This body holds a robot hip drive together and passes its torque, 280 N m at the peak, to the hip fork. It must also shed the motor's heat to room air.

Depths run back from the mounting face:
- Fork: 80 mm pilot bore, six M6 screws on a 107 mm circle, two 4 mm dowels at 90° to one of them.
- Shaft seal 65 × 73 × 4, from 2 mm in front of the face.
- Crossed roller bearing 60 × 90 × 13, at 4 to 17 mm.
- Ring gear, 109 mm across, at 17 to 37 mm. It has twelve M3 screws and four 4 mm dowels on a 99 mm circle, the dowels midway between screws and 60° and 120° apart in turn, and must clamp the bearing.
- Stator, 115 mm across, at 44.5 to 69.5 mm. Its windings, up to 109.4 mm across, reach 6.5 mm beyond each end.
- Rear cover from 80 mm: a skirt clamps the stator; eight M2.5 screws on a 120 mm circle.

Nothing may reach beyond 72 mm from the axis. All contents must come out again. 20 a year.

Bearing, gears and motor must share one axis, so the housing is turned from 7075-T6 in two chuckings, with stepped seats that open to the rear. Bearing and stator each rest on a shoulder, the ring gear rests on the bearing, and all three are clamped from behind, so they come out again. Only the seal goes in from the front.

The step for the ring gear lies 0.15 mm short of the bearing's rear face. The gear's screws therefore close on the bearing and not on the housing. The cover's end has the same gap, so its skirt clamps the stator.

The outside is 125 mm, a 5 mm wall round the motor. Thirty-two flutes, 2 mm deep, add cooling surface and leave 3 mm. The cover's screws stand in the ribs between them.

At the mounting circle the peak is 280 / 0.0535 = 5.2 kN. Six M6 screws at about 9 kN and friction of 0.15 hold 8 kN, with the dowels in reserve. The M6 screws have 9 mm of thread to engage.

CAD program (CadQuery, mm):

```python
"""Pitch drive housing. z = 0 is its mounting face and +z points out of that to the fork, so depths are negative here."""

import math
import cadquery as cq

SLIP = 0.04
LEAD_IN = 0.4
LIGHT_PRESS = 0.02
DOWEL_PRESS, DOWEL_L = 0.01, 10  # an m6 pin is as much over its size again
CLAMP_GAP = 0.15
PITCH = {2: 0.4, 2.5: 0.45, 3: 0.5, 4: 0.7, 5: 0.8, 6: 1, 8: 1.25, 10: 1.5}

LEG_WALL, PILOT_HEIGHT, SEAL_WIDTH, SEAL_RIM, MAGNET_OVERHANG = 5, 2, 4, 4, 2
MOTOR_OUTER, MOTOR_STACK, MOTOR_OVERHANG, MOTOR_RIM = 115, 25, 6.5, 2.8
BEARING_BORE, BEARING_OUTER, BEARING_WIDTH = 60, 90, 13
LIP, GEAR, RING, FLUTES = 4, 20, 109, 32
RING_SCREW_L, RING_GRIP = 25, 20
FLUTE_D = 14
FLUTE_DEPTH = 2

outer = MOTOR_OUTER + 2 * LEG_WALL
pilot = BEARING_BORE + 20
flange = BEARING_BORE + 5
shoulder = BEARING_OUTER - 6
coil_room = MOTOR_OUTER - 2 * MOTOR_RIM + 1
z_ring = -LIP - BEARING_WIDTH
z_wall = z_ring - GEAR
z_stack = z_wall - 1 - MOTOR_OVERHANG
z_hub = z_stack - MOTOR_STACK - MAGNET_OVERHANG
z_board = z_hub - 4
z_cover = z_board - 4.5


def circle(d, count=6, start=0):
    """The points of a bolt circle."""
    angles = [math.radians(start + 360 * k / count) for k in range(count)]
    return [(d / 2 * math.cos(a), d / 2 * math.sin(a)) for a in angles]


def half_section(points):
    """The outline of a turned profile (diameter, z)."""
    return cq.Workplane("XZ").polyline([(d / 2, z) for d, z in points]).close()


def drill(z, spots, points, way=1):
    """Holes of that profile at each spot; way = -1 enters from the underside."""
    profile = [(0, points[0][1]), *points]
    if points[-1][0] > 0:
        profile.append((0, points[-1][1]))
    tool = half_section([(d, way * depth) for d, depth in profile]).revolve(360, (0, 0), (0, 1)).val()
    return (
        cq.Workplane("XY", origin=(0, 0, z))
        .pushPoints(spots)
        .eachpoint(lambda at: tool.moved(at), useLocalCoordinates=True)
    )


def tap(z, m, spots, engaged, way=1):
    """Blind threads for screws that enter so far."""
    thread, floor = -engaged - 1.6 * PITCH[m], -engaged - 3.2 * PITCH[m]
    return drill(z, spots, [(m, 0), (m, thread), (m - PITCH[m], thread), (m - PITCH[m], floor)], way)


def ream(z, d, spots, entered, way=1, short=0.1):
    """Blind holes for dowels that enter so far; the reamer stops short of the drill's point."""
    pilot, floor = round(d - 0.3, 1), -entered - 1.1
    return drill(
        z, spots,
        [(d, 0), (d, floor + short), (pilot, floor + short), (pilot, floor), (0, floor - 0.3 * pilot)],
        way,
    )


# Stator, reducer and bearing are clamped in it, so that each comes out again.
end, step = z_cover + CLAMP_GAP, z_ring + CLAMP_GAP
seal, seat = flange + 2 * SEAL_RIM, BEARING_OUTER - LIGHT_PRESS

profile = [
    (outer - SLIP, end),
    (outer - SLIP, 0),
    (pilot - SLIP, 0),
    (pilot - SLIP, PILOT_HEIGHT),
    (seal, PILOT_HEIGHT),
    (seal, PILOT_HEIGHT - SEAL_WIDTH),
    (flange + 3, PILOT_HEIGHT - SEAL_WIDTH),
    (flange + 3, 0.5 - LIP),
    (shoulder, 0.5 - LIP),
    (shoulder, -LIP),
    (seat, -LIP),
    (seat, step),
    (RING, step),
    (RING, z_wall),
    (coil_room, z_wall),
    (coil_room, z_stack),
    (MOTOR_OUTER + SLIP, z_stack),
    (MOTOR_OUTER + SLIP, end),
]
outer_corners = [profile[i] for i in (0, 1, 3, 4, 6, 7, 11, 15, 17)]  # these get a lead-in

housing = (
    half_section(profile)
    .revolve(360, (0, 0), (0, 1))
    .edges("%CIRCLE")
    .filter(lambda e: any(
        abs(2 * e.radius() - d) < 1e-3 and abs(e.Center().z - z) < 1e-3 for d, z in outer_corners
    ))
    .chamfer(LEAD_IN)
)

# mount
housing = housing.cut(tap(0, 6, circle(107, 6), 9))
housing = housing.cut(ream(0, 4 - DOWEL_PRESS, circle(107, 2, 90), DOWEL_L / 2))

# cover screws
housing = housing.cut(tap(end, 2.5, circle(outer - LEG_WALL, 8, 45), 6, -1))

# ring gear fixing
housing = housing.cut(tap(step, 3, circle(99, 12, 15), RING_SCREW_L - RING_GRIP, -1))
housing = housing.cut(
    ream(step, 4 - DOWEL_PRESS, circle(99, 2, 30) + circle(99, 2, 150), DOWEL_L / 2, -1)
)

# cooling flutes; neighbours overlap outside the wall, so every other one is cut at a time
flute_centres = circle(outer + FLUTE_D - 2 * FLUTE_DEPTH, FLUTES, 180 / FLUTES)
for centres in (flute_centres[::2], flute_centres[1::2]):
    housing = housing.cut(
        cq.Workplane("XY", origin=(0, 0, z_cover))
        .pushPoints(centres)
        .circle(FLUTE_D / 2)
        .extrude(z_ring - z_cover)
    )

result = housing
```
